- The first gear on the motor of a miniature servo; one each, 20,000 a year.
- Datum: start of the motor shaft's knurl, z up; mm. The shaft is 1.0 across, its knurl 1.09 across and 1.6 long.
- It drives an acetal wheel of 39 teeth, module 0.3, 20°, shifted -0.5, on an axis 7.2 away, at z = 0.2 to 1.45. The wheel's teeth are 0.035 thicker than standard, for strength.
- This mesh needs 0.06 of backlash, for moulded centres and heat.
- It turns in a round recess, open toward the wheel, that narrows from 4.1 to 3.9 across, with a roof at z = 1.85.
- 3.75 mN m at stall; up to 25,000 rpm, reversing constantly. It should be quiet.

At 2.8 N on the teeth, speed matters more than strength. Brass runs smoothly against acetal, turns and hobs quickly, and is soft enough for the shaft's knurl to cut its own grip. The bore is therefore a plain 1.0 mm, with a small chamfer where the shaft enters.

The centre distance leaves nine teeth, shifted out by 0.5. The wheel's thicker teeth need room, so I take it from the brass, which has strength to spare. Each tooth is 0.095 mm thinner, and 0.095 - 0.035 leaves the 0.06 mm of backlash.

Teeth this thin would come to a point before the full 3.6 mm diameter. Topping them at 3.4 mm leaves a land of about 0.1 mm and clears the recess by more than 0.2 mm.

The pinion is 1.6 mm wide. It covers the wheel's full width, uses the whole knurl and stays 0.25 mm below the roof.

CAD program (CadQuery, mm):

```python
"""Motor pinion."""

from math import acos, cos, hypot, pi, radians, sin, tan
import cadquery as cq

STAGE_1 = (0.3, 9, 39)
SHIFT = 0.5  # pinions are shifted out, wheels in
ROOT_FILLET = 0.25  # of the module
PINION_THINNING = 0.095
MOTOR_PINION_D = 3.4
MOTOR_PINION_B = 1.6
MOTOR_PINION_BORE = 1.0


def polar(radius, angle):
    return radius * cos(angle), radius * sin(angle)


def gear(module, teeth, shift, backlash, outside, width):
    """Involute teeth of 20 degrees with rounded roots, the first on +X."""
    pressure = radians(20)
    pitch_r = module * teeth / 2
    base_r, root_r = pitch_r * cos(pressure), pitch_r + module * (shift - 1.25)
    tip_r, foot_r = outside / 2, max(base_r, root_r)
    thickness = module * (pi / 2 + 2 * shift * tan(pressure)) - backlash

    def half(r):
        roll = acos(min(1, base_r / r))
        return thickness / (2 * pitch_r) + tan(pressure) - pressure - tan(roll) + roll

    flank = [foot_r + (tip_r - foot_r) * t for t in (0, 0.1, 0.3, 0.6, 1)]
    foot = half(foot_r)
    pitch = 2 * pi / teeth

    outline = cq.Workplane("XY").moveTo(*polar(root_r, -foot))
    for i in range(teeth):
        a = i * pitch
        up = [polar(r, a - half(r)) for r in flank]
        down = [polar(r, a + half(r)) for r in reversed(flank)]
        outline = (
            outline.lineTo(*up[0])
            .threePointArc(up[1], up[2])
            .threePointArc(up[3], up[4])
            .threePointArc(polar(tip_r, a), down[0])
            .threePointArc(down[1], down[2])
            .threePointArc(down[3], down[4])
            .lineTo(*polar(root_r, a + foot))
            .threePointArc(polar(root_r, a + pitch / 2), polar(root_r, a + pitch - foot))
        )

    return (
        outline.close()
        .extrude(width)
        .edges("|Z")
        .filter(lambda e: hypot(e.Center().x, e.Center().y) < root_r + 0.001)
        .fillet(ROOT_FILLET * module)
    )


module, teeth = STAGE_1[:2]
bore_chamfer = cq.Workplane(
    obj=cq.Solid.makeCone(MOTOR_PINION_BORE / 2 + 0.1, MOTOR_PINION_BORE / 2, 0.1)
)

result = (
    gear(module, teeth, SHIFT, PINION_THINNING, MOTOR_PINION_D, MOTOR_PINION_B)
    .faces(">Z")
    .workplane(origin=(0, 0, 0))
    .hole(MOTOR_PINION_BORE)
    .cut(bore_chamfer)
)
```
